Inside a prosthetic leg's turning joint, this part locks the upper plate to the body below and frees it when a thumb button is pressed. Heights are from the face where plate and body meet, radii from the joint's axis. The body has a slot reaching 5.4 mm down and the plate a notch 3 mm high, in a rim between radii 16.3 and 18.2 mm; both are 6 mm wide at radius 15.7 mm and narrow outward by 4° a side. The slot ends at radius 19.2 mm, with 1.6 mm corners. A 4.5 mm radial hole in the body, 3 mm below the face, leads out to the button, whose own 4.5 mm hole ends at radius 29.3 mm when locked and which moves 2.2 mm. A spring pushes the button outward, with about 5 N when locked. Nothing may come inside radius 13.25 mm. The joint holds 30 N m without play, in damp; 4,000 a year.

The lock must take up all play and still let go at a light push. A wedge-shaped key does both: pushed outward, it fills slot and notch together, and with 4° a side it stays put if friction exceeds 0.07.

Key and stem are one piece, so no joint between them can work loose. The piece is turned from 420 stainless with a round head, from which the key is milled; it is then hardened and its flanks ground. The stem is 4.38 mm thick and slides in the 4.5 mm hole.

The key is 2.2 mm thick radially. Locked, it reaches radius 17.9 mm; pressed in, it spans 13.5 to 15.7 mm, clear of both rim and pocket. At 30 N m it carries 1.75 kN, which is 139 MPa in shear and about 380 MPa on the 1.6 x 2.9 mm contact in the notch. That pressure is why it is hardened.

Below the face, the key's two outer edges have a 0.5 mm chamfer. The corners at the slot's end begin at radius 17.71 mm, and sharp edges would foul them by 0.01 mm a side before the flanks seat, which would leave play. The chamfer runs 0.1 mm past the face, as the key can drop that far in the slot; above that the edges stay sharp, to keep the contact in the notch.

The model, in build123d:

```python
"""Lock stem. In one piece with its key, which the spring wedges into plate and body.

z points outward along the stem from radius 15.7 mm, and x down from the stem's axis, 3 mm below the face
where plate and body meet. RACE_Z, STEM_Z and KEY_SLOT_Z are heights from a level 9 mm below that face.
"""

import math
from build123d import *

def tan(degrees):
    return math.tan(math.radians(degrees))


UP = (0, 0, 1)
FORWARD = (1, 0, 0)
LEAD_IN = 0.4
RACE_Z = 9
RIM_H = 3
STEM_D, STEM_Z, STEM_FROM, STEM_L = 4.5, 6, 15.7, 13.6
KEY_W = 6
KEY_T = 2.2
KEY_TAPER = 4
KEY_SLOT_Z = 3.6


def groove(r, root, z, width):
    """A groove in an outline that runs upward."""
    return [(r, z - width / 2), (root, z - width / 2), (root, z + width / 2), (r, z + width / 2)]


def barrel(r, z0, z1, *grooves, edge=LEAD_IN):
    """A round outline with a lead-in at both ends."""
    return [(r - edge, z0), (r, z0 + edge), *[p for g in grooves for p in groove(r, *g)], (r, z1 - edge), (r - edge, z1)]


def turned(*points):
    """The half section of a round piece, in the XZ plane."""
    with BuildSketch(Plane.XZ) as sketch:
        with BuildLine():
            for a, b in zip(points, points[1:] + points[:1]):
                if len(b) == 3:
                    RadiusArc(a[:2], b[:2], b[2])
                else:
                    Line(a[:2], b)
        make_face()
    return sketch.sketch


def outline(corners, plane=Plane.XY):
    with BuildSketch(plane) as sketch:
        points = [c[:2] for c in corners]
        clockwise = sum(a[0] * b[1] - a[1] * b[0] for a, b in zip(points, points[1:] + points[:1])) < 0
        Polygon(*(points[::-1] if clockwise else points), align=None)
        for x, y, radius in (c for c in corners if len(c) == 3):
            fillet(sketch.vertices().sort_by_distance((x, y, 0))[0], radius)
    return sketch.sketch


LOCK_STEM = barrel(STEM_D / 2 - 0.06, KEY_T - 0.3, STEM_L, edge=0.3)[1:]
KEY_ENDS = STEM_Z - RACE_Z - RIM_H + 0.1, STEM_Z - KEY_SLOT_Z - 0.1  # above and below the stem
KEY_EDGE, KEY_EDGE_TOP = 0.5, STEM_Z - RACE_Z - 0.1  # a chamfer clears the corners at the slot's end; it starts just above the face


def key_plan(inner, outer, *corner):
    """The taper that the key, the body's slot and the plate's notch share, between two radii."""
    near, far = (KEY_W / 2 - (r - STEM_FROM) * tan(KEY_TAPER) for r in (inner, outer))
    return [(inner, near), (inner, -near), (outer, -far, *corner), (outer, far, *corner)]


with BuildPart() as stem:
    # The key's part in the slot, with its outer edges chamfered, then its part in the notch
    extrude(outline(key_plan(STEM_FROM, STEM_FROM + KEY_T), Plane((KEY_EDGE_TOP, 0, -STEM_FROM), UP, FORWARD)), KEY_ENDS[1] - KEY_EDGE_TOP)
    chamfer(stem.edges().filter_by(Axis.X).group_by(Axis.Z)[-1], KEY_EDGE)
    extrude(outline(key_plan(STEM_FROM, STEM_FROM + KEY_T), Plane((KEY_ENDS[0], 0, -STEM_FROM), UP, FORWARD)), KEY_EDGE_TOP - KEY_ENDS[0])
    revolve(turned((0, KEY_T), *LOCK_STEM, (0, STEM_L)), Axis.Z)

result = stem.part
```
